A push button on a valve actuator moves this upright rod 4 mm down, and the rod takes a gear out of mesh. Heights are in mm from the rod's foot at rest.
- Guides: a blind hole 2.97 across from −4.5 to 3.8, and a hole 3.05 across in a plate from 17.6 to 20.6. The rod's own parts must stop the travel at both ends.
- Gear: bore 3, 7.8 long, foot at 9; it turns on the rod and moves with it.
- Return spring: 4 inside, 5 outside, standing on the plate and pushing up at 32.5 with 4.4 to 7.8 N.
- Ring magnet, 6 x 3 x 2, at 43.1 to 45.1, read by a sensor.
- O-ring 2.8 x 1.5 at 48.6.
- Button hub: bore 2.42, from 55 to 59.5, pressed on.
- The top end is in the wet. 50,000 a year.

One diameter, 2.85 mm, serves both guides, the gear, the magnet and the seal, so the rod can start as plain wire. I choose 304 stainless because the top stands in splashes, and because it hardly disturbs the magnet's field.

A collar 5 mm across, from 7.8 to 9 mm, is upset on the wire. It uses up only 3.7 mm of wire, an easy blow for cold heading. It carries the gear, and after 4 mm of travel it lands on the lower guide.

Four rolled grooves, 2.3 mm across, take retaining clips. The first clip keeps the gear down and stops the rod's return under the plate. The second takes the spring's push, and the last two hold the magnet.

The upper end steps down to a 2.5 mm knurl that bites into the button's bore. The step also lets gear, spring, magnet and O-ring slide on without touching the knurl.

CAD program (CadQuery, mm):

```python
"""Release rod."""

import cadquery as cq

BUTTON_TRAVEL = 4
PLATE_Z = 106.1
ROD_GUIDE = 92.3
ROD_D = 2.85
KNURL_D = 2.5
ROD_Z = 88.5
ROD_TOP = 148
RELEASE_Z = 97.5
SPRING_TOP = 121
MAGNET_Z = 131.6


def turned(profile):
    """A profile of (diameter, z), revolved about the upright axis."""
    corners = [(0, profile[0][1]), *[(d / 2, z) for d, z in profile], (0, profile[-1][1])]
    return cq.Workplane("XZ").polyline(corners).close().revolve(360, (0, 0, 0), (0, 1, 0))


def from_foot(profile):
    return [(d, z - profile[0][1]) for d, z in profile]


ROD_COLLAR = ROD_GUIDE + BUTTON_TRAVEL
ROD_PROFILE = from_foot([
    (ROD_D - 0.6, ROD_Z), (ROD_D, ROD_Z + 0.5), (ROD_D, ROD_COLLAR), (5, ROD_COLLAR), (5, RELEASE_Z), (ROD_D, RELEASE_Z),
    (ROD_D, ROD_TOP - 5), (KNURL_D, ROD_TOP - 4.3), (KNURL_D, ROD_TOP - 0.4), (KNURL_D - 0.5, ROD_TOP)])
ROD_CLIPS = (PLATE_Z - 0.6, SPRING_TOP, MAGNET_Z - 0.6, MAGNET_Z + 2.1)


def groove(d, z0, z1):
    return cq.Workplane("XY", origin=(0, 0, z0)).circle(15).circle(d / 2).extrude(z1 - z0)


result = turned(ROD_PROFILE)  # the knurl for the button is drawn plain
for z in ROD_CLIPS:
    result = result.cut(groove(2.3, z - ROD_Z, z + 0.65 - ROD_Z))  # DIN 6799
```
